On the underside of an outdoor sensor box, the user sets the lamp's on-time by turning a small trimmer, by hand or with a screwdriver. Design what he turns.

Distances are along the trimmer's axis, from the box's outer face inwards. The wall has a 5.5 mm hole with a 7.4 mm seat at its outer end for an O-ring, 5 × 1.5 mm, which must seal on this part. The trimmer's rotor lies from 6.0 to 10.8 mm. Its through bore is 3.6 mm round with two flats 2.6 mm apart, and there is free space behind it.

The trimmer turns 270° between its own stops. It is delicate: a push from outside must not reach it. Similar controls stand 14 mm to each side. The part goes in from outside once the box is shut, and must then stay in. We need 100,000 a year.

Since the box is already shut, the knob has to fix itself: it snaps through the rotor. It is one moulding in polycarbonate V0.

The 5 mm shaft fits the O-ring, and a cone at its end leads into the ring. A key 3.4 mm across with flats at 2.4 mm carries the torque. Its end is slit into two prongs with 0.4 mm barbs. To pass the bore each prong bends in by 0.3 mm over 6 mm; at 1.1 mm thick that strains it by 1.5 × 1.1 × 0.3 / 36 = 1.4%, which polycarbonate bears.

A 9 mm rim sits about 0.4 mm off the box, while the shoulder stands 0.8 mm off the rotor. A push therefore lands on the box first.

Outside, a 5.6 mm barrel gives the fingers 4.7 mm to hold, with a screwdriver slot in its end. The mould parts in a plane through the axis and opens sideways, along the slit and the slot, so barbs, slit and slot need no slides. Its parting line crosses the O-ring's track on both sides of the shaft, and a ridge there would leak and wear the ring. The halves must meet there with no flash and no step that can be felt, and a splash test on moulded knobs has yet to show that the ring seals.

The part in FreeCAD (millimetres):

```python
"""Knob."""

import math

import FreeCAD as App
import Part
from FreeCAD import Vector

KNOB_D, KNOB_L, KNOB_RIM_D, KNOB_RIM_T, KNOB_GAP = 5.6, 6.2, 9, 1.5, 0.3
SHAFT_D = 5
KEY_D = 3.4
KEY_FLATS = 2.4
BARB = 0.4
SLIT = 1.2
TRIMMER_T = 4.8
TRIMMER_IN = 6

length = KNOB_L
rim_d = KNOB_RIM_D
rim_t = KNOB_RIM_T

# The rim meets the shell before the shoulder meets the trimmer; the shoulder's cone leads into the O-ring
rim, tip, shoulder, catch = -KNOB_GAP - rim_t, -KNOB_GAP - length, TRIMMER_IN - 0.8, TRIMMER_IN + TRIMMER_T + 0.1
round_start = Vector(KNOB_D / 2 - 0.6, 0, tip)
round_mid = Vector(KNOB_D / 2 - 0.6 + 0.6 * math.sqrt(0.5), 0, tip + 0.6 - 0.6 * math.sqrt(0.5))
round_end = Vector(KNOB_D / 2, 0, tip + 0.6)
end_face = Part.makeLine(Vector(0, 0, tip), round_start)
end_round = Part.Arc(round_start, round_mid, round_end).toShape()
outline = Part.makePolygon([
    round_end,
    Vector(KNOB_D / 2, 0, rim),
    Vector(rim_d / 2, 0, rim + 0.2),
    Vector(rim_d / 2, 0, -KNOB_GAP - 0.1),
    Vector(SHAFT_D / 2, 0, -KNOB_GAP),
    Vector(SHAFT_D / 2, 0, shoulder - 2),
    Vector(KEY_D / 2 + 0.1, 0, shoulder),
    Vector(0, 0, shoulder),
    Vector(0, 0, tip),
])
profile = Part.Face(Part.Wire([end_face, end_round] + outline.Edges))
body = profile.revolve(Vector(0, 0, 0), Vector(0, 0, 1), 360)

# Two flats carry the knob's torque into the trimmer
flats = Part.makeBox(KEY_FLATS, 9, 20, Vector(-KEY_FLATS / 2, -4.5, 0))
key = Part.makeCylinder(KEY_D / 2, catch - shoulder, Vector(0, 0, shoulder)).common(flats)

# barbs behind the trimmer
barb_r = KEY_D / 2 + BARB
barbs = Part.makeCone(
    barb_r, barb_r - 1.2 * math.tan(math.radians(20)), 1.2, Vector(0, 0, catch)
).common(flats)

# slit between the barbs, and screwdriver slot
slots = [
    Part.makeBox(KNOB_RIM_D, SLIT, 12, Vector(-KNOB_RIM_D / 2, -SLIT / 2, z - 6))
    for z in (catch, tip - 5)
]

result = body.fuse(key).fuse(barbs).cut(slots).removeSplitter()
Part.show(result)
```
